This is the right arm of a toy footballer, posed by hand all the way round a shoulder axis that runs along x. It is cemented onto a round peg that reaches from x = 25 to 30.5 mm from the robot's middle plane and has an 11.9 mm flange up to x = 25; the peg is 8.94 mm thick up to x = 27.8 and narrows to 8.86 mm at x = 30.1. With the arm hanging, the palm must take and grip a 7.8 mm stem parallel to the shoulder axis, 16.5 mm ahead of that axis and 50 mm below it; as the arm turns, it passes the waist's round cover, which rises from x = 27.4 at 11 mm from the axis to 30.5 at 15 mm, a skirt that begins 31 mm from the axis and stands out to x = 37.6, and a motor housing that begins 42 mm from the axis and stands out to x = 40.1. Friction in the shoulder must hold the pose, so the arm should be light, but a child may pull at it with 90 N; it is used indoors, and 100,000 are needed a year.

A light arm that is simple to make is one open trough: shoulder cap, upper arm, forearm and fingers in a single ABS moulding with 1.2 mm walls, hollow toward the body. The fingers and the thumb, though, are drawn solid, 3.5 and 4.2 mm thick: they would show sink marks, and the thumb would take about (4.2 / 1.2)² = 12 times as long to cool as the walls. Before the mould is made, both must be cored from the body's side to 1.2 mm walls. The elbow has a fixed bend of 30°, which brings the palm to the stem's place without another joint.

The inner edge leans outward by 13.5°. The forearm runs forward, so its front edge is 42 mm from the axis at only 37.5 mm below it. There it lies at 31.5 + 37.5 × tan 13.5° = 40.5 mm, so the arm clears the motor housing by 0.4 mm. The tube in the palm stands 2 mm out of the inner edge, to x = 41.5, and clears it too. At 31 mm from the axis, where the skirt begins, the front edge is 28.3 mm below it and lies at 31.5 + 28.3 × tan 13.5° = 38.3 mm, 0.7 mm clear of the skirt. Nearer the shoulder the edge is cut back to meet the peg's flange; the cap's lower corners pass the round cover 11.5 mm from the axis, at x = 28.5 mm against 27.8.

Inside the cap, a hub with a slightly tapered bore takes the peg over 5.5 mm. The cemented area is π × 9 × 5.5 = 155 mm², so 90 N along the peg gives 0.6 MPa of shear; a sideways pull at the hand also bends the joint, and has to be tested. As drawn, the arm does not bear 90 N there. Pulled away from the body, the palm bends the upper arm just under the cap with 90 × 41 = 3690 N mm, which is 63 MPa on its open section of 59 mm³; the hub, with the palm 52.7 mm from its axis, gets 90 × 52.7 = 4740 N mm, which is 54 MPa on 87 mm³. ABS bears about 45 MPa. Before the arm is made, the walls from cap to elbow must grow inward to 2.4 mm (35 MPa), and the hub to at least 12.4 mm outside over its whole length (35 MPa). That alone is not enough: the palm lies 16.5 mm ahead, so the pull also twists the open upper arm with 90 × 16.5 = 1490 N mm. In 2.4 mm walls, 27 mm long round the section, that is 1490 × 2.4 / (27 × 2.4³ / 3) = 29 MPa of shear, and √(35² + 3 × 29²) = 61 MPa in all. Crossed ribs, 1.2 mm thick and as deep as the trough, must therefore tie its walls together from cap to elbow. They close the section round some 95 mm², which leaves 1490 / (2 × 95 × 2.4) = 3 MPa of shear in the walls. The model below still has the 1.2 mm walls and the thinner hub, and lacks the crossed ribs. In the palm stands a tube whose bore narrows from 7.8 mm; a 1.6 mm slot lets its mouth spread and grip the stem. A rib over the elbow stiffens the bend.

The part in build123d (millimetres):

```python
"""Arm right."""

import functools
import math
from build123d import *

WALL = 1.2
DRAFT = 1
RIB_DRAFT = 0.6
SIDE = Plane.YZ  # outlines are (y, z), heights are x
FRONT = Plane((0, 0, 0), x_dir=(-1, 0, 0), z_dir=(0, 1, 0))  # outlines are (-x, z), heights are y


def polar(at, radius, angle):
    return at[0] + radius * math.cos(math.radians(angle)), at[1] + radius * math.sin(math.radians(angle))


SHOULDER_PEG_D = 9
UPPER_ARM, FOREARM, ELBOW_BEND = 21.5, 33, 30
ELBOW = (0, -UPPER_ARM)
WRIST = polar(ELBOW, FOREARM, ELBOW_BEND - 90)
ARM_X, ARM_SPLAY = 31.5, 13.5  # the open inner side of the arm leans outward
CAP_X = 25


def outline(corners, inset=0.0):
    """A closed wire through corners (a, b, radius), moved inward by inset."""
    if sum(p[0] * q[1] - q[0] * p[1] for p, q in zip(corners, [*corners[1:], corners[0]])) < 0:
        corners = corners[::-1]
    points, rounds = [Vector(c[0], c[1]) for c in corners], []
    for before, here, after, corner in zip([points[-1], *points], points, [*points[1:], points[0]], corners):
        come, go = (here - before).normalized(), (after - here).normalized()
        turn = math.atan2(come.cross(go).Z, come.dot(go))
        inward = (Vector(-come.Y, come.X) + Vector(-go.Y, go.X)).normalized()
        tip = here + inward * (inset / math.cos(turn / 2))
        radius = max(corner[2] - math.copysign(1, turn) * inset, 0.25) if len(corner) > 2 and corner[2] else 0
        reach, bulge = radius * math.tan(abs(turn) / 2), math.copysign(radius / math.cos(turn / 2) - radius, turn)
        rounds.append((tip - come * reach, tip + inward * bulge, tip + go * reach, go))
    edges = []
    for (start, middle, end, go), following in zip(rounds, [*rounds[1:], rounds[0]]):
        if (end - start).length > 1e-6:
            edges.append(Edge.make_three_point_arc(start, middle, end))
        run = (following[0] - end).dot(go)
        if run < -1e-6:
            raise ValueError(f"corner radii overlap at {end}")
        if run > 1e-6:
            edges.append(Edge.make_line(end, following[0]))
    return Wire(edges)


def rect(a0, a1, b0, b1, radius=0):
    return [(a0, b0, radius), (a1, b0, radius), (a1, b1, radius), (a0, b1, radius)]


def slope(height, angle=DRAFT):
    return abs(height) * math.tan(math.radians(angle))


def stack(plane, levels, smooth=False):
    """A loft through levels (height, corners, inset)."""
    return Solid.make_loft([plane.offset(height) * outline(corners, inset) for height, corners, inset in levels], ruled=not smooth)


def pad(plane, corners, start, end, draft=DRAFT, inset=0.0, edge=0.0, bevel=None):
    """An extrusion that narrows from start to end. Its end has a round edge, or a bevel (height, width)."""
    if not draft and not bevel:
        solid = Solid.extrude(Face(plane.offset(start) * outline(corners, inset)), plane.z_dir * (end - start))
    else:
        knee = end - math.copysign(bevel[0], end - start) if bevel else end
        levels = [(start, corners, inset), (knee, corners, inset + slope(knee - start, draft))]
        solid = stack(plane, levels + ([(end, corners, levels[1][2] + bevel[1])] if bevel else []))
    if edge:
        solid = solid.fillet(edge, solid.faces().sort_by(Axis(plane.origin, plane.z_dir))[-1 if end > start else 0].edges())
    return solid


def turned(plane, at, profile):
    """A revolve of profile (radius, height, corner radius) about the plane's normal through at."""
    if profile[0][0] and profile[-1][0]:
        profile = [(0, profile[0][1]), *profile, (0, profile[-1][1])]
    return plane.location * Pos(at[0], at[1]) * Solid.revolve(Face(Plane.XZ * outline(profile)), 360, Axis.Z)


def boss(plane, at, d, start, end, draft=RIB_DRAFT, edge=0.0):
    """A round boss or pocket, d across at start, that narrows toward its end."""
    return turned(plane, at, [(d / 2, start), (d / 2 - slope(end - start, draft), end, edge)])


def cut(*tools):
    add(list(tools), mode=Mode.SUBTRACT)


def arm_x(z):
    """The inner edge of the arm at height z under the shoulder."""
    return ARM_X - z * math.tan(math.radians(ARM_SPLAY))


def trough(side, corners, deep, round_by, inset=0.0):
    """A body with a round back that stands out along x from the leaning plane side; corners are (y, z)."""
    flat = [(*tuple(side.to_local_coords(Axis((0, y, z), (1, 0, 0)).intersect(side)))[:2], r) for y, z, r in corners]
    rows = [(0, 0), (0.25, 0.04), (0.5, 0.12), (0.72, 0.3), (0.9, 0.62), (1, 1)]
    return Solid.make_loft([Pos(rise * (deep - inset + 0.5) - 0.5 - inset * (1 - rise), 0, 0) * (side * outline(flat, inset + share * max(round_by - inset * 0.7, 1))) for rise, share in rows])


def arm_plane():
    return Plane((ARM_X, 0, 0), x_dir=(0, 1, 0), z_dir=(1, 0, slope(1, ARM_SPLAY)))


def finger_plane():
    """The inside of the fingers, which curl toward the body."""
    tip = forearm_at(FOREARM + 18.5, 0)
    return Plane((arm_x(tip[1]) + 0.6, *tip), x_dir=(0, *polar((0, 0), 1, ELBOW_BEND)), z_dir=(1, *polar((0, 0), 0.5, ELBOW_BEND - 90)))


def forearm_at(along, across, *radius):
    return (*polar(polar(ELBOW, along, ELBOW_BEND - 90), across, ELBOW_BEND), *radius)


def shoulder_cap(inset=0.0):
    rows = [(CAP_X - inset, 8.8, 8.5, -8.6, 7), (33 - inset * 0.4, 8.6, 8.3, -8.4, 7), (41 - inset * 0.7, 8.2, 0.8, -8.2, 4.5), (45.5 - inset, 5.6, -3.7, -8, 2)]
    return stack(SIDE, [(x, [(-half, foot, 1), (half, foot, 1), (half, top, r), (-half, top, r)], inset) for x, half, top, foot, r in rows])


def arm_skin(inset=0.0):
    upper = trough(arm_plane(), rect(-6.5, 6.5, -UPPER_ARM - 2, -3, 4.5), 11, 3.8, inset)
    fore = trough(arm_plane(), [forearm_at(-3, -6.2, 4.8), forearm_at(FOREARM + 9, -9.8, 8.6), forearm_at(FOREARM + 9, 9.8, 8.6), forearm_at(-3, 6.2, 4.8)], 12, 4, inset)
    barrel = boss(SIDE, ELBOW, 12 - 2 * inset, 33 - inset, 51.3 - inset, draft=DRAFT, edge=0 if inset else 1.4)
    return [upper, fore, barrel]


def inside_arm(gap=0.0):
    """All that lies on the body's side of the arm's inner edge."""
    edge = [(CAP_X, 30), (CAP_X, 1), (29, -8.7), (arm_x(-9), -9), (arm_x(-90), -90)]
    return pad(FRONT, [(0, 30), *((-x - gap, z) for x, z in edge), (0, -90)], -60, 80, draft=0)


def finger_outline():
    return [forearm_at(*c) for c in rect(FOREARM + 5, FOREARM + 18.5, -7.5, 3.5, 3.5)]


def fingers():
    """The four fingers are one paddle; the thumb stands beside it."""
    thumb = [forearm_at(FOREARM + 1.5, 4.5, 2.3), forearm_at(FOREARM + 12, 10.8, 2.4), forearm_at(FOREARM + 9.2, 15.4, 2.4), forearm_at(FOREARM - 1.3, 9.1, 2.3)]
    return [trough(finger_plane(), finger_outline(), 3.4, 1.8), trough(arm_plane(), thumb, 4.2, 1.7)]


@functools.cache
def make_arm_right():
    """One moulding from shoulder cap to fingers. The split tube in the palm grips the stem."""
    x = arm_x(WRIST[1])
    with BuildPart() as arm:
        add([shoulder_cap(), *arm_skin(), *fingers(), boss(SIDE, WRIST, 9.6, x + 8, x + 14, draft=4, edge=0.7)])
        cut(shoulder_cap(WALL), *arm_skin(WALL), pad(SIDE, rect(-5.3, 5.3, -11, -6), CAP_X, 34))
        ring = boss(SIDE, WRIST, 20.3, x + 12, x - 4, draft=DRAFT) - boss(SIDE, WRIST, 15.8, x - 5, x + 13, draft=1.5)  # round the palm
        add([ring & arm_skin(0.6)[1], ring & pad(SIDE, finger_outline(), x - 4, x + 10.5, inset=-0.35)])
        add(pad(SIDE, rect(-7, 7, 7.2 - UPPER_ARM, 8.4 - UPPER_ARM), 47, 33, draft=RIB_DRAFT) & arm_skin(0.6)[0])  # the rib over the elbow
        cut(inside_arm())
        hub = boss(SIDE, (0, 0), SHOULDER_PEG_D + 2.85, 46, CAP_X, draft=DRAFT)
        add(hub - (boss(SIDE, (0, 0), 14, 34, 47) - shoulder_cap(0.6)))
        add([boss(SIDE, WRIST, 10.7, x + 13, x - 2, draft=DRAFT) - (boss(SIDE, WRIST, 12, x + 6, x + 14) - arm_skin(0.6)[1])])
        grip = SHOULDER_PEG_D / 2
        cut(turned(SIDE, (0, 0), [(grip + 0.12, CAP_X), (grip + 0.03, CAP_X + 0.4), (grip - 0.27, 46)]) & shoulder_cap(WALL), boss(SIDE, WRIST, 7.8, x - 2.1, x + 11.5, draft=DRAFT),
            pad(SIDE, [forearm_at(*c) for c in rect(FOREARM - 5.6, FOREARM + 5.6, -0.8, 0.8)], x - 3, x + 3.5),
            boss(SIDE, forearm_at(FOREARM - 6.6, 0), 2.2, x + 14, x + 8))
    return arm.part


result = make_arm_right()
```
